- Floor and side walls of a small outdoor robot's welded frame; 200 a year.
- Datum: x right, y forward, z up from the ground, origin midway between the axles.
- End walls, 3 mm steel, 205 mm wide, outer faces at y ±119.5. Beyond them, necks 100 mm wide stand on the floor sheet out to y ±186.
- Two load rails, 40 mm wide, centred at x ±90, over a deck whose underside is at z 170.5. M4 screws at y ±35 and ±100.
- Battery clamp: M4 at x ±62, y -33 and 43.
- Side pods' brackets lie on the outside at x ±104: M3 at y ±112.5, z 117.75 and 134.25.
- Electrics, M4 (y; z). Left wall: -22, 88; 114.5. Right wall: -67, -27; 140, then 9, 35; 84, then 56, 92; 128.
- Underside at z 55 or higher.
- Load: 590 N down on the rails. Rain drips in.

The tub has to join everything between the axles and take 590 N from the rails. I fold it from one 1.5 mm DC01 blank, laser-cut, so it needs no tooling and little welding.

- The side walls stand at x ±104, under the 40 mm rails, which cover x 70 to 110. The rails' middle lies 13 mm inside the walls, so the load reaches them by bending the flanges. Spread along the 242 mm edge, 295 N a side at 13.25 mm gives 3900 N mm on 91 mm³, or 43 N/mm²; DC01 yields at 140 or more.
- The tops turn inward by 25 mm. These flanges stiffen the long edges and hold clinch nuts for the eight rail screws.
- The floor runs on as 104 mm wide tongues to y ±186, so each neck is welded to the same sheet as the battery bay. The underside lies at z 61.
- Battery standoffs and bracket nuts are pressed into the sheet, since 1.5 mm is too thin for threads. The electrics have threads of their own and get 4.5 mm clearance holes.
- Six 6 mm drains let water out of bay and necks.
- The powder coat goes on after welding, with the threads plugged.

The part in FreeCAD (millimetres):

```python
"""Tub."""

import math
import FreeCAD as App
import Part
from FreeCAD import Vector

WHEELBASE = 400
AXLE_Y = WHEELBASE / 2
FLOOR_Z, DECK_Z = 61, 172.5
SHEET, DECK_T = 1.5, 2  # each sheet is bent at an inside radius of its thickness
FRAME_TOP = DECK_Z - DECK_T
CLEAR = {2: 2.4, 3: 3.4, 4: 4.5, 5: 5.5}  # clearance holes
CLINCH = {3: (4.2, 6.3, 1.5), 4: (5.4, 7.9, 2)}  # self-clinching nuts: shank, body, height
STANDOFF_D = {3: 4.2, 4: 7.1}
SIDES = (1, -1)
CORNERS = {"front right": (1, 1), "front left": (-1, 1), "rear right": (1, -1), "rear left": (-1, -1)}
TUB_X, TUB_Y, TUB_FLANGE = 104, 121, 25
NECK_X = 50
DRAIN_D, DRAINS = 6, ((0, 172), (60, 105), (-60, 105))  # at either end: in the neck, and in the corners of the battery bay
RAIL_X = 90
RAIL_SCREWS = (-100, -35, 35, 100)
TAB_Y = 112.5
TAB_Z = 126
TAB_PITCH = 16.5
BLOCK_V = (-14, 10)  # along y from the axle, outward positive; the necks end at the first
NECK_Y = AXLE_Y + BLOCK_V[0]
INSIDE_X = TUB_X - SHEET
BATTERY_Y = 5
STRAP_SCREW = (62, 38)
# units on the tub's walls: centre, size, screw pitch
UNITS = {
    "Motor driver": ((-INSIDE_X + 15.5, 33, 114.5), (31, 150, 97), 110),
    "Fuse box": ((INSIDE_X - 15.5, -47, 140), (31, 60, 44), 40),
    "Contactor": ((INSIDE_X - 15.5, 22, 84), (31, 44, 36), 26),
    "Converter": ((INSIDE_X - 15.5, 74, 128), (31, 56, 72), 36),
}


def rounded_box(x, y, bottom, top, radius):
    """A box from -x to x and -y to y, with its four edges along y rounded."""
    box = Part.makeBox(2 * x, 2 * y, top - bottom, Vector(-x, -y, bottom))
    return box.makeFillet(radius, [e for e in box.Edges if abs(e.CenterOfMass.y) < 1e-4 and e.BoundBox.YLength > y])


def round_corners(shape, radius, x, z):
    """Round the upright edges at -x and x whose middles are at height z."""
    edges = [e for e in shape.Edges if abs(abs(e.CenterOfMass.x) - x) < 1e-4 and abs(e.CenterOfMass.z - z) < 1e-4]
    return shape.makeFillet(radius, edges)


def pierce(shape, places, d, way=Vector(0, 0, 1), depth=SHEET):
    """Holes from places on a sheet's face, both ways along `way`."""
    half = depth + 0.1
    return shape.cut([Part.makeCylinder(d / 2, 2 * half, Vector(*p) - way * half, way) for p in places])


UNIT_SCREWS = [(c[0] + math.copysign(size[0] / 2 + SHEET, c[0]), c[1] + s * pitch / 2, c[2]) for c, size, pitch in UNITS.values() for s in SIDES]
TAB_SCREWS = [(sx * TUB_X, sy * TAB_Y, TAB_Z + s * TAB_PITCH / 2) for sx, sy in CORNERS.values() for s in SIDES]
STRAP_SCREWS = [(sx * STRAP_SCREW[0], BATTERY_Y + sy * STRAP_SCREW[1], FLOOR_Z) for sx, sy in CORNERS.values()]

# floor, walls and flanges
tub = rounded_box(TUB_X, TUB_Y, FLOOR_Z, FRAME_TOP, 2 * SHEET)
tub = tub.cut(rounded_box(INSIDE_X, TUB_Y + 10, FLOOR_Z + SHEET, FRAME_TOP - SHEET, SHEET))
opening_x = TUB_X - TUB_FLANGE
tub = tub.cut(Part.makeBox(2 * opening_x, 2 * TUB_Y + 20, 40, Vector(-opening_x, -TUB_Y - 10, FRAME_TOP - 20)))

# necks
neck_x = NECK_X + 2
tub = tub.fuse(Part.makeBox(2 * neck_x, 2 * NECK_Y, SHEET, Vector(-neck_x, -NECK_Y, FLOOR_Z))).removeSplitter()

tub = round_corners(tub, 2, neck_x, FLOOR_Z + SHEET / 2)
tub = round_corners(tub, 3, opening_x, FRAME_TOP - SHEET / 2)

tub = pierce(tub, [(s * RAIL_X, y, FRAME_TOP) for s in SIDES for y in RAIL_SCREWS], CLINCH[4][0])
tub = pierce(tub, STRAP_SCREWS, STANDOFF_D[4])
tub = pierce(tub, [(x, s * y, FLOOR_Z) for x, y in DRAINS for s in SIDES], DRAIN_D)
tub = pierce(tub, UNIT_SCREWS, CLEAR[4], Vector(1, 0, 0))
tub = pierce(tub, TAB_SCREWS, CLINCH[3][0], Vector(1, 0, 0))

result = tub
Part.show(result)
```
